When a cargo case is lifted to a drone, two pins must guide it into place and then keep it from swinging. The datum for each is the flat underside of the release housing.

- The housing's wall is 4 mm thick, with a 6.6 mm hole on the pin's axis.
- A funnel on the case receives the pin: 38 mm wide at the mouth, narrowing to a 16.6 mm bore.
- The funnel stands on a plate whose top is 66.6 mm below the datum when the case hangs.
- The case must be able to rise 2 mm, and no more, before the pin stops it.
- The pin must find the funnel from 15 mm aside.
- Side load: 100 N at the tip, half the loaded case's weight.
- Repeated rubbing, grit and rain.
- 120 a year.

The pin's length follows from the lift: 66.6 − 2 = 64.6 mm. Its 16 mm diameter leaves 0.6 mm of play in the funnel's bore, enough to slide in and little enough to stop swinging.

The tip tapers at 45° to a flat 4 mm across. With the funnel's mouth at 19 mm radius, it catches from 19 − 2 = 17 mm aside.

A side load of 100 N bends the root with 6.5 N m, which is about 16 MPa in a section with a 6 mm thread through its middle. Aluminium is therefore strong enough and lighter than steel. I turn the pin from 16 mm bright 6061 bar, so only its ends need cutting. A blind M6 thread, 12 mm deep, takes a screw from inside the housing. Hard anodising resists the rubbing.

CAD program (CadQuery, mm):

```python
"""Locating pin."""

import cadquery as cq

PITCH = {3: 0.5, 4: 0.7, 5: 0.8, 6: 1, 8: 1.25}
PLATE = 2.28
EDGE = 0.4  # lead-in chamfer
WASHER = (6.4, 12, 1.6)  # ISO 7089 M6

KEEL_Z = 692  # top of the drone's plate from which the housing hangs
BELLY_POST = 40
ISOLATOR_H = 20
ISOLATOR_CUSHION = 8.5
BOX = 100
ISOLATOR_Z = KEEL_Z - PLATE - BELLY_POST - WASHER[2] - ISOLATOR_H
MOUNT_Z = ISOLATOR_Z + ISOLATOR_CUSHION
RELEASE_Z = MOUNT_Z - BOX / 2
CASE_WELL = 466
CARRIER_BASE = 4
LOCATOR_D, LOCATOR_LIFT = 16, 2  # the case can rise so far before the pins' tips meet the plate under the funnels
LOCATOR_L = RELEASE_Z - BOX / 2 - CASE_WELL - CARRIER_BASE - LOCATOR_LIFT
LOCATOR = [(0, -LOCATOR_L), (2, -LOCATOR_L), (LOCATOR_D / 2, LOCATOR_D / 2 - 2 - LOCATOR_L), (LOCATOR_D / 2, 0), (0, 0)]


def tapped_hole(d, depth):
    """A blind tapped hole down from the origin, drilled three pitches deeper."""
    drill_r = (d - PITCH[d]) / 2
    drill_depth = depth + 3 * PITCH[d]
    point = drill_depth + 0.6 * drill_r
    return (
        cq.Workplane("XZ")
        .polyline([(0, 0), (d / 2, 0), (d / 2, -depth), (drill_r, -depth), (drill_r, -drill_depth), (0, -point)])
        .close()
        .revolve(360, (0, 0), (0, 1))
    )


LOCATOR_HOLE = tapped_hole(6, 12)

pin = (
    cq.Workplane("XZ")
    .polyline(LOCATOR)
    .close()
    .revolve(360, (0, 0), (0, 1))
    .faces(">Z")
    .edges()
    .chamfer(EDGE)
    .cut(LOCATOR_HOLE)
)

result = pin
```
